Below the camera window of a humanoid robot's head goes a painted trim piece, 200 a year. Heights are from the axis on which the head nods. The head's outline is 192 mm wide, narrowing to 166 at its front face, and its underside is 20 mm up. The inner shell that carries the trim lies 2.4 mm inside that outline at the front face, and up to 3.3 mm where the outline slants back from it. The camera's frame is a long oval that reaches down to 48 mm and out to 50.5 mm on each side. Separate side trims begin 64 mm up at 70 mm from the middle and rise outward. Nothing loads the piece but a passing hand, and it never has to come off.

The piece wraps three ways at once: across the front, under the edge and round both corners. Printing in PA12 powder makes that without a tool, and nylon takes the paint.

It is a skin on the head's outline, 2.3 mm thick across the front and up to 3.2 mm where it turns back, so 0.1 mm remains over the shell for glue. As it never comes off, it has no screws to spoil the front.

In the middle its upper edge lies at 41 mm, 7 mm below the camera's frame. Past the end of that frame it climbs beside it to 59 mm at 68 mm out, and stops 5 to 7 mm short of the side trims. The corners reach 14 mm back along the head. They locate the piece sideways while the glue sets and add surface for it.

CAD program (FreeCAD, mm):

```python
"""Chin."""

import math

import FreeCAD as App
import Part
from FreeCAD import Vector


def outline(y, *points):
    """A closed wire at y of (x, z), or (x, z, radius) where the corner is round."""
    ends = []
    for before, here, after in zip(points[-1:] + points[:-1], points, points[1:] + points[:1]):
        p = Vector(here[0], y, here[1])
        if len(here) == 2:
            ends.append((p, None, p))
            continue
        a = (Vector(before[0], y, before[1]) - p).normalize()
        b = (Vector(after[0], y, after[1]) - p).normalize()
        half = a.getAngle(b) / 2
        reach = here[2] / math.tan(half)
        middle = p + (a + b).normalize() * (here[2] / math.sin(half) - here[2])
        ends.append((p + a * reach, middle, p + b * reach))

    edges = []
    for (a, middle, b), (c, _, _) in zip(ends, ends[1:] + ends[:1]):
        if middle is not None:
            edges.append(Part.Arc(a, middle, b).toShape())
        if (c - b).Length > 1e-5:
            edges.append(Part.LineSegment(b, c).toShape())
    return Part.Wire(edges)


def both_sides(*half):
    """The points of an outline's right half, then their mirror images."""
    return (*half, *((-p[0], *p[1:]) for p in half[::-1]))


HEAD_FRONT = -82
HEAD_HALF = 96
HEAD_LOW = 20
HEAD_HIGH = 122
TRIM_T = 2.3


def head(inset):
    """The front of the head, up to its widest section."""
    def rim(x, z, y):
        x, low, high = HEAD_HALF - inset - x, HEAD_LOW + inset + z, HEAD_HIGH - inset - z
        return outline(y, *both_sides((x - 2, low, 30 - inset), (x, high - 19, 12 - inset), (x - 19, high, 12 - inset)))

    return Part.makeLoft([rim(13, 5, HEAD_FRONT + inset), rim(0, 0, HEAD_FRONT + 20 + inset / 3)], True, True)


front = -100
back = HEAD_FRONT + 14
field = outline(front, *both_sides((110, 10), (110, 63), (68, 59), (63, 41, 14)))

shell = head(0).cut(head(TRIM_T))
result = shell.common(Part.Face(field).extrude(Vector(0, back - front, 0))).removeSplitter()

Part.show(result)
```
